The lower arms of a scissor jack are steel channels, open on one side, and each needs a closing piece against twist: up to 37 N m when the robot arm on top reaches sideways. The channel is of 2.5 mm sheet, 54 mm wide outside, 49 inside and 41 high outside, and the piece lies between its flanges, 16 mm above the web's inner face. Measured along the channel from its lower pivot, toothed sectors fill the first 16 mm. The knee is at 332 mm, and with the jack down, the upper arm dips to this piece's level over the last 40 mm before it. The channel is painted afterwards and lives outdoors. We need four pieces a year.

Twist is the whole job, and closing the section is what answers it. Left open, the channel has a torsion constant of about 680 mm⁴. With a 2 mm strip welded in, it becomes a box round 51.5 × 18.25 mm, with about 58,000 mm⁴, some 80 times as stiff. The shear stress in the strip is 37,000 / (2 × 940 × 2) = 10 MPa, so mild steel is plenty, and it welds well.

It is a plain laser-cut rectangle, 220 × 48.8 mm. The width leaves 0.1 mm a side in a channel that is bent true. Bending scatters the inside width by a few tenths, so for a tight channel one long edge is ground back until the strip drops in; in a wide one the gap still welds. It runs from 30 to 250 mm along the arm, which clears the sectors by 14 mm and ends 82 mm short of the knee, well before the upper arm dips that low. There are no holes or bends.

The part in CadQuery (millimetres):

```python
"""Leg strip."""

import cadquery as cq

JACK_T = 2.5
LEG_W = 54
BOXED = (30, 250)
BOX_PLATE_T = 2

arm_width = LEG_W

half = arm_width / 2 - JACK_T - 0.1
result = (
    cq.Workplane("XY")
    .moveTo((BOXED[0] + BOXED[1]) / 2, 0)
    .rect(BOXED[1] - BOXED[0], 2 * half)
    .extrude(BOX_PLATE_T)
)
```
